This compound gear drives a servo's output wheel. Heights are from the gearbox floor.

- It turns on a Ø2.5 pin, between the top of another gear at 3.35 and the end of a Ø6 bush at 10.5, with 0.1 to 0.2 mm of float.
- Input: a 9-tooth pinion, module 0.35, shift +0.45, at 7.9 to 11.4, 8.75 mm away; reduction 41:9.
- Output: a 33-tooth wheel, module 0.5, shift -0.3, at 3.4 to 7.9, 11.1 mm away; reduction 3:1.
- Overhead: a Ø9 boss round the Ø6 bush from 10.7 up, a Ø12 bearing on the output axis from 11.4 up, and a Ø4 bush on the input's axis from 11.5 up.
- Beside the wheel: a Ø7.2 collar on the output axis, up to 11.2.
- Torque 1.2 N·m at stall, 0.4 lasting; greased.
- Bores under 3 mm can't be ground.
- Quantity: 20,000 a year.

The ratios fix 41 teeth on the wheel and 11 on the pinion. The pinion is 5 mm long against the output wheel's 4.5, so that it covers nearly the whole face wherever the gears float.

The wheel has to clear the output wheel below and the bearing above. It is 2.6 mm thick, from 8.4 to 11.0, with 0.5 and 0.4 mm to spare. Its tips pass the collar on the output axis by 0.17 mm. The pin's bush already ends at 10.5, so the wheel's top has a dish, Ø9.8 and 0.6 mm deep. The bush and the end of its Ø9 boss reach into it, the boss with 0.35 mm to spare all round, and the dish's floor takes the thrust.

Wheel and pinion stand directly against each other, with no gap for a hob, so they are moulded in one from 16MnCr5 powder and case-hardened. The Ø2.52 bore is broached before hardening. Its 6.7 mm of full length keeps the gear upright under two tooth forces at different heights.

The model, in build123d:

```python
"""Third gear. Z = 0 is the pinion's lower end, 3.4 above the gearbox floor. The floor of the wheel's dish is the upper thrust face."""

from collections import namedtuple
from math import acos, asin, cos, hypot, pi, radians, sin, sqrt, tan
from build123d import *

LEAD_IN = 0.3
Gear = namedtuple("Gear", "module teeth shift addendum fillet", defaults=[0.38])  # the root fillet, in modules, is that of ISO 53
WHEEL_3 = Gear(0.35, 41, -0.45, 0.9)
PINION_3 = Gear(0.5, 11, 0.5, 0.95)
PRESSURE_ANGLE, BACKLASH = 20, 0.02  # each gear's teeth are that much thinner


def tip_radius(gear):
    return gear.module * (gear.teeth / 2 + gear.addendum + gear.shift)


WHEEL_3_H = 2.6
GEAR_3_H = 7.6
DISH_D, DISH_DEPTH = 9.8, 0.6  # in the wheel's top, for the pin's Ø6 bush and the boss round it
MIDDLE_PIN_D = 2.5
BORE_EDGE = 0.1
GEAR_PLAY = 0.02
ON_BASE = (Align.CENTER, Align.CENTER, Align.MIN)
HANGING = (Align.CENTER, Align.CENTER, Align.MAX)


def level(z):
    return Plane.XY.offset(z)


def polar(radius, angle):
    return Vector(radius * cos(angle), radius * sin(angle))


def teeth(gear, z):
    """The outline of an involute spur gear, its flanks blended into the root circle; one tooth points along +X."""
    m, count, shift, blend = gear.module, gear.teeth, gear.shift, gear.fillet * gear.module
    alpha = radians(PRESSURE_ANGLE)
    base, tip, root = m * count / 2 * cos(alpha), tip_radius(gear), m * (count / 2 - 1.25 + shift)

    def half(r):
        """Half the angle that a tooth takes up at that radius."""
        roll = acos(base / max(r, base))
        return (pi / 2 + 2 * shift * tan(alpha) - BACKLASH / m) / count + tan(alpha) - alpha - tan(roll) + roll

    # A fillet leaves the flank at the radius foot, and meets the root circle at the angle heel from the tooth's middle
    centre = root + blend
    foot, heel = sqrt(centre ** 2 - blend ** 2), half(base) + asin(blend / centre)
    if foot > base:
        foot, heel = hypot(base, sqrt(centre ** 2 - base ** 2) - blend), half(centre) + blend / base
    start = max(base, foot)
    radii = [start + (tip - start) * (k / 4) ** 1.5 for k in range(5)]
    pitch, edges = 2 * pi / count, []
    for a in (k * pitch for k in range(count)):
        for side in (-1, 1):
            edges.append(Edge.make_spline([polar(r, a + side * half(r)) for r in radii]))
            if foot < base:
                edges.append(Edge.make_line(polar(foot, a + side * half(foot)), polar(base, a + side * half(base))))
            edges.append(Edge.make_tangent_arc(polar(root, a + side * heel), polar(1, a + side * (heel - pi / 2)), polar(foot, a + side * half(foot))))
        edges.append(Edge.make_three_point_arc(polar(tip, a - half(tip)), polar(tip, a), polar(tip, a + half(tip))))
        edges.append(Edge.make_three_point_arc(polar(root, a + heel), polar(root, a + pitch / 2), polar(root, a + pitch - heel)))
    return level(z) * Face(Wire(edges))


def lead_in(z, d, way, size=LEAD_IN, x=0):
    """What a chamfer takes from the mouth of a bore that begins at Z = z and runs that way along Z."""
    with BuildPart() as cone:
        with Locations(Plane((x, 0, z), z_dir=(0, 0, way))):
            Cone(d / 2 + size, d / 2 - size, 2 * size, align=ON_BASE)
    return cone.part


stock = 0.0

pinion, wheel, bore = teeth(PINION_3, 0), teeth(WHEEL_3, GEAR_3_H - WHEEL_3_H), MIDDLE_PIN_D + GEAR_PLAY
mouth = lead_in(0, bore, 1)
with BuildPart() as gear:
    extrude(pinion, amount=GEAR_3_H, dir=(0, 0, 1))
    extrude(wheel, amount=WHEEL_3_H, dir=(0, 0, 1))
    with Locations((0, 0, GEAR_3_H)):
        Cone(DISH_D / 2 - BORE_EDGE, DISH_D / 2, DISH_DEPTH, align=HANGING, mode=Mode.SUBTRACT)
    Hole(bore / 2 - stock)
    add(mouth, mode=Mode.SUBTRACT)

result = gear.part
```
